A light beam shows whether a small part lies ready in a pick nest. The receiver is below the nest. Needed: a holder for the beam's upper head.

Datum: an M5 tapped hole in the flat top of an aluminium housing.

- The beam stands upright, 54 from that hole in plan, beyond the housing's edge.
- It must pass a hole of 2 mm in the nest's floor, some 150 below, so the head has to be adjustable in both directions in plan and then stay put.
- The head has an M4 thread 10 long under a hexagon, weighs 4 g and points down.
- Hoses rise below the beam head's place, so the holder should stay at least 5 above the housing's top.
- Feeders on the same table shake at 100 Hz.

Yearly number: 100.

One screw can give both adjustments if the holder is a flat strip with a long slot: it swings about the screw and slides along the slot. The strip is laser-cut from 3.04 stainless 304, then tapped M4 at one end for the head and deburred. It needs no bend, since a spacer under it gives the height.

It is 14 wide and 110 long with round ends. The slot is 5.5 wide for the M5 screw and lets the reach be set from 51 to 85; the beam needs 54.

The thickness gives the M4 thread four turns, enough for a 4 g head, and keeps the strip stiff. Over 54 mm it has 3 x 193,000 x 32.8 / 54³ = 120 N/mm. With the head and its own share of about 8.5 g in all, it rings near 600 Hz, well above the feeders' 100 Hz, so the beam stays on its hole.

CAD program (CadQuery, mm):

```python
"""Sensor strip. The origin is the middle of the head's M4 hole, on the underside; z points up. The axis of the housing's M5 hole, the brief's datum, is at x = 54."""

import cadquery as cq

STRIP = 3.04
CLEARANCE = {3: 3.4, 4: 4.5, 5: 5.5, 6: 6.6, 8: 9}
SENSOR_STRIP_L = 96
SENSOR_STRIP_SCREW = 54

strip = (
    cq.Workplane("XY")
    .pushPoints([(SENSOR_STRIP_L / 2, 0)])
    .slot2D(SENSOR_STRIP_L + 14, 14)
    .pushPoints([(SENSOR_STRIP_SCREW + 14, 0)])
    .slot2D(34 + CLEARANCE[5], CLEARANCE[5])
    .pushPoints([(0, 0)])
    .circle(2)
    .extrude(STRIP)
)

result = strip
```
